Moving front shell of a round floor robot. Datum: the body's upright axis, floor at z 0, y forward.
- Continues the rear shell: radius 175 at the bottom, leaning in 0.6 degrees, which ends at y -11.5.
- Slides back 4 mm and rocks 0.75 degrees.
- Hangs on a deck with its top at z 75, radius 165.5 about a centre at y -5. A plate of radius 166 covers it from z 77.5.
- A separate lower strip meets it at z 30, held by 2.2 mm thread-forming screws from below at radius 169.6, headings 11, 29, 58, 90, 122, 151 and 169 degrees.
- Works two switches: plunger tips at x ±72, y 147.8, z 31.8. They need 1 to 1.5 mm of idle travel.
- Spring leaves press its inner face at x ±60, z 34 to 38.
- An infrared receiver behind the nose needs a 44 x 14 opening at z 53.
- Stops a 3.8 kg robot at 0.3 m/s; must survive parcel drops.
- 200,000 a year.

It takes every collision, so I mould it in PC-ABS, which is tougher than plain ABS. The wall is 2 mm and leans in 0.6 degrees, which matches the rear shell and serves as draft.

A lip at the top runs in to radius 163 and rests on the deck at the flanks. At the nose the deck ends at y 160.5, short of the lip, so nothing would carry it there. Two tongues, 12 mm wide, reach back to y 152 and lie on the deck.

Seven 5 mm bosses, each tied to the wall by a rib, take the strip's screws. Two more ribs end 1.3 mm ahead of the switch plungers. The rear ends stop at y -2 to -2.5, which leaves at least 5 mm to the rear shell after the full 4 mm of travel.

The window is an undercut, and so are the tops of the bosses and ribs at z 40, which the lip shuts in from above. One slide draws forward out of the window; another draws rearward and forms the inside from z 40 up to the lip. The window's edge is bevelled outside.

CAD program (build123d, mm):

```python
"""Bumper."""

from math import acos, atan2, cos, degrees, hypot, radians, sin, sqrt, tan
from build123d import *

WALL = 2
DRAFT = 0.6
BIG, SMALL = 2.9, 2.2  # thread-forming screws
PILOT = {BIG: 2.3, SMALL: 1.7}
BOSS = {BIG: 6.2, SMALL: 4.8}
BODY_R = 175
RIM_R, RIM_Y = 166, -5  # the robot's fixed wall under the deck, behind the bumper
DECK_TOP = 75
TOP_Z = 80
GAP_FRONT = -2.5
TOUCH_X, TOUCH_GAP = 72, 1.3  # bumper switches, and the idle travel before them
BUMPER_Z = 30
BUMPER_TOP = 77.2
BUMPER_SCREW_R, BUMPER_HEADINGS, BUMPER_BOSS_TOP = 169.6, (11, 29, 58, 90, 122, 151, 169), 40
TONGUE_X, TONGUE_Y, TONGUE_Z = (24, 36), 152, (75.1, 77)  # two tongues carry the nose on the deck
WINDOW_Z, WINDOW_SIZE = 53, (44, 14)
SWITCH_TRAVEL = 3.2


def rect(x0, x1, y0, y1, r=0):
    with BuildSketch() as sketch:
        with Locations(((x0 + x1) / 2, (y0 + y1) / 2)):
            Rectangle(abs(x1 - x0), abs(y1 - y0))
        if r:
            fillet(sketch.vertices(), r)
    return sketch.sketch


def discs(d, *places):
    with BuildSketch() as sketch:
        with Locations(*(places or [(0, 0)])):
            Circle(d / 2)
    return sketch.sketch


def outline(points, r=0):
    """A closed outline; a point given as a pair of points is an arc through the first to the second."""
    edges, here = [], points[0]
    for there in [*points[1:], points[0]]:
        if isinstance(there[0], tuple):
            edges.append(Edge.make_three_point_arc(here, *there))
            there = there[1]
        elif there != here:
            edges.append(Edge.make_line(here, there))
        here = there
    with BuildSketch() as sketch:
        add(Face(Wire(edges)))
        if r:
            fillet(sketch.vertices(), r)
    return sketch.sketch


def polar(r, heading, about=(0, 0)):
    return about[0] + r * cos(radians(heading)), about[1] + r * sin(radians(heading))


def link(a, ra, b, rb):
    """Two circles and their tangents."""
    way = degrees(atan2(b[1] - a[1], b[0] - a[0]))
    side = degrees(acos((ra - rb) / hypot(b[0] - a[0], b[1] - a[1])))
    return outline([polar(ra, way + side, a), (polar(ra, way + 180, a), polar(ra, way - side, a)), polar(rb, way - side, b), (polar(rb, way, b), polar(rb, way + side, b))])


def oblong(at, w, h):
    return link((at[0] - (w - h) / 2, at[1]), h / 2, (at[0] + (w - h) / 2, at[1]), h / 2)


def both(sketch):
    """A sketch and its mirror image across the centre line."""
    return [sketch, sketch.mirror(Plane.YZ)]


def behind(y):
    return rect(-300, 300, -300, y)


def prisms(sketches, z0, z1, draft=DRAFT, on=Plane.XY):
    """Sketches at z0 extruded to z1, narrowing by the draft."""
    solids = []
    for sketch in sketches if isinstance(sketches, list) else [sketches]:
        for face in sketch.faces():
            face = face if face.normal_at().Z > 0 else -face
            solid = extrude(face, amount=abs(z1 - z0), taper=draft, mode=Mode.PRIVATE).solid()
            solids.append(on.location * Pos(0, 0, z0) * (solid if z1 > z0 else solid.mirror(Plane.XY)))
    return solids


def pad(sketches, z0, z1, draft=DRAFT, on=Plane.XY):
    add(prisms(sketches, z0, z1, draft, on))


def pocket(sketches, z0, z1, draft=DRAFT, on=Plane.XY):
    add(prisms(sketches, z0, z1, draft, on), mode=Mode.SUBTRACT)


def trim(sketch, z0, z1, draft=DRAFT, on=Plane.XY):
    add(prisms(sketch, z0, z1, draft, on), mode=Mode.INTERSECT)


def pierce(sketches, z0, z1, on=Plane.XY):
    pocket(sketches, z0, z1, 0, on)


def turned(profile, places=((0, 0),), mode=Mode.ADD, on=Plane.XY):
    """A profile of (radius, z) revolved about an upright axis at each place."""
    solid = revolve(Plane.XZ * outline(profile), Axis.Z, mode=Mode.PRIVATE).solid()
    add([on.location * Pos(*at) * solid for at in places], mode=mode)


def lean(height):
    return abs(height) * tan(radians(DRAFT))


def pilots(places, mouth, floor, screw, on=Plane.XY):
    """Blind holes with a lead-in for thread-forming screws."""
    r, way = PILOT[screw] / 2, 1 if mouth > floor else -1
    turned([(0, floor), (r + lean(4) - lean(mouth - floor), floor), (r + lean(3.6), mouth - 0.4 * way), (r + 0.4, mouth), (0, mouth)], places, Mode.SUBTRACT, on)


def radial(heading, about=(0, 0)):
    """The upright plane through a point whose normal has that heading; its y is height."""
    return Plane(origin=(*about, 0), x_dir=(*polar(1, heading + 90), 0), z_dir=(*polar(1, heading), 0))


def bumper_screws():
    return [polar(BUMPER_SCREW_R, heading) for heading in BUMPER_HEADINGS]


def bumper_wall_r(z):
    """Radius of the bumper's inner face."""
    return BODY_R - WALL - lean(z - BUMPER_Z)


def touch_y():
    """Tips of the bumper switches' plungers."""
    return sqrt(RIM_R ** 2 - TOUCH_X ** 2) + RIM_Y + SWITCH_TRAVEL


shoulder, lip = 73.5, DECK_TOP + 0.3
inner = bumper_wall_r(shoulder)
with BuildPart() as tongues:
    pad(both(rect(*TONGUE_X, *TONGUE_Z)), inner, TONGUE_Y, on=radial(90))
    trim(discs(2 * inner - 1), shoulder, TOP_Z)
with BuildPart() as bumper:
    turned([(BODY_R - WALL, BUMPER_Z), (BODY_R, BUMPER_Z), (inner + WALL, shoulder), ((173.8, 76), (171.6, BUMPER_TOP)), (163, BUMPER_TOP), (163, lip + 0.3),
            (171, lip), ((172.1, 74.7), (inner, shoulder))])
    add(tongues.part)
    # bosses for the strip and ribs for the switches
    pad([Rot(0, 0, heading) * rect(BUMPER_SCREW_R + 1, BODY_R - 1, -0.9, 0.9) for heading in BUMPER_HEADINGS], BUMPER_BOSS_TOP, BUMPER_Z)
    pad(discs(BOSS[SMALL] + 0.2, *bumper_screws()), BUMPER_BOSS_TOP, BUMPER_Z)
    pilots(bumper_screws(), BUMPER_Z, BUMPER_BOSS_TOP - 1.5, SMALL)
    pad(both(rect(TOUCH_X - 0.9, TOUCH_X + 0.9, touch_y() + TOUCH_GAP, 158)), BUMPER_BOSS_TOP, BUMPER_Z)
    pocket(behind(GAP_FRONT + 0.5), TOP_Z, BUMPER_Z - 1)
    # window for the infrared receiver, with a bevelled edge
    w, h = WINDOW_SIZE
    pierce(oblong((0, WINDOW_Z), w, h), 168, 176, radial(90))
    pocket(oblong((0, WINDOW_Z), w + 4.4, h + 4.4), 175.5, 173.3, 45, radial(90))

result = bumper.part
```
